An omniwheel has free rollers round its rim. Its body is split on the mid-plane, and this is the outer half; the inner half is already on the hub.

- Rollers: 12, every 30 degrees, axes tangent to a circle of radius 18.5 mm on the mid-plane. Each is 12 mm across and 4 mm wide, with a tyre 15 mm across and 2.5 mm thick.
- Pins: steel, 2 x 8 mm, loose. The two halves trap them.
- Roller bore: 2.3 mm.
- Hub: a 7 mm pilot stands 1.5 mm past the mid-plane. Four M3 screws on a 12.7 mm circle line up with every third roller.
- The tread circle is 52 mm across; only tyres may touch the floor.
- One roller may carry the wheel's whole load, about 4 N, and must still spin.
- Six a year.

Twelve pockets and slots in a small disc would be slow to machine. Printing gives them directly: solid PLA in 0.1 mm layers, parting face down, where the pin pockets are short bridges.

The disc is 3.5 mm thick. At the pin circle it swells into a bead of 4.6 mm radius, which wraps the pins. The bead ends at a radius of 23.1 mm, 2.9 mm inside the tread.

Pin pockets are 2.2 mm wide and 8.4 mm long, with half their depth in this plate. Under load a roller sinks 0.25 mm toward the hub, from the play in its bore and pocket. So each slot tapers smoothly, from 4.6 mm beside the roller to 3.5 mm at the tyre's inner end, with no ledge to rub on.

A recess 7.3 mm wide and 2 mm deep takes the pilot without bottoming, so the screws clamp the plates and not the hub's end.

The part in build123d (millimetres):

```python
"""Outer wheel plate."""

import math
from build123d import *

M3_CLEAR = 3.4
ROLLERS, ROLLER_CIRCLE_R = 12, 18.5
ROLLER_D = 12
ROLLER_W = 4
TYRE_BORE, TYRE_CORD = 10, 2.5  # O-ring 9 x 2.5, as it sits stretched on its roller
TYRE_R = (TYRE_BORE + TYRE_CORD) / 2
WHEEL_R = ROLLER_CIRCLE_R + TYRE_R + TYRE_CORD / 2
PIN_D, PIN_L, PIN_PLAY = 2, 8, 0.2
PLATE_T, PLATE_RIM_R, ROLLER_PLAY, TYRE_PLAY = 3.5, 4.6, 0.3, 0.5
HUB_PILOT_D = 7
HUB_PILOT_L = 5
HUB_CIRCLE_D = 12.7
HUB_SCREWS = 4
HUB_SCREW_ANGLE = -45
UP = (Align.CENTER, Align.CENTER, Align.MIN)
CUT = Mode.SUBTRACT


def polar(r, bearing, centre=(0, 0)):
    return centre[0] + r * math.cos(math.radians(bearing)), centre[1] + r * math.sin(math.radians(bearing))


HUB_HOLES = [polar(HUB_CIRCLE_D / 2, HUB_SCREW_ANGLE + k * 360 / HUB_SCREWS) for k in range(HUB_SCREWS)]
pilot_depth = HUB_PILOT_L - PLATE_T + 0.5

rim, flank = ROLLER_D / 2 + ROLLER_PLAY, ROLLER_W / 2 + ROLLER_PLAY
slot_side = [(rim, flank), (-rim, flank), (ROLLER_CIRCLE_R - WHEEL_R - TYRE_PLAY, TYRE_CORD / 2 + TYRE_PLAY)]
with BuildPart() as plate:
    with BuildSketch(Plane.XZ):
        with Locations((ROLLER_CIRCLE_R, 0)):
            Circle(PLATE_RIM_R)
        Rectangle(ROLLER_CIRCLE_R, PLATE_T, align=Align.MIN)
        Rectangle(WHEEL_R, WHEEL_R, align=Align.MIN, mode=Mode.INTERSECT)
    revolve(axis=Axis.Z)
    with BuildSketch():  # each slot tapers from the roller's flanks to its tyre, so a loaded roller finds no ledge to ride on
        with PolarLocations(ROLLER_CIRCLE_R, ROLLERS, HUB_SCREW_ANGLE):
            Polygon(*slot_side, *[(x, -y) for x, y in reversed(slot_side)], align=None)
    extrude(amount=ROLLER_D / 2, mode=CUT)
    with PolarLocations(ROLLER_CIRCLE_R, ROLLERS, HUB_SCREW_ANGLE):
        Box(PIN_D + PIN_PLAY, PIN_L + 2 * PIN_PLAY, PIN_D + PIN_PLAY, mode=CUT)  # square pin pockets
    with Locations(*HUB_HOLES):
        Cylinder(M3_CLEAR / 2, PLATE_T, align=UP, mode=CUT)
    Cylinder(HUB_PILOT_D / 2 + 0.15, pilot_depth, align=UP, mode=CUT)

result = plate.part
```
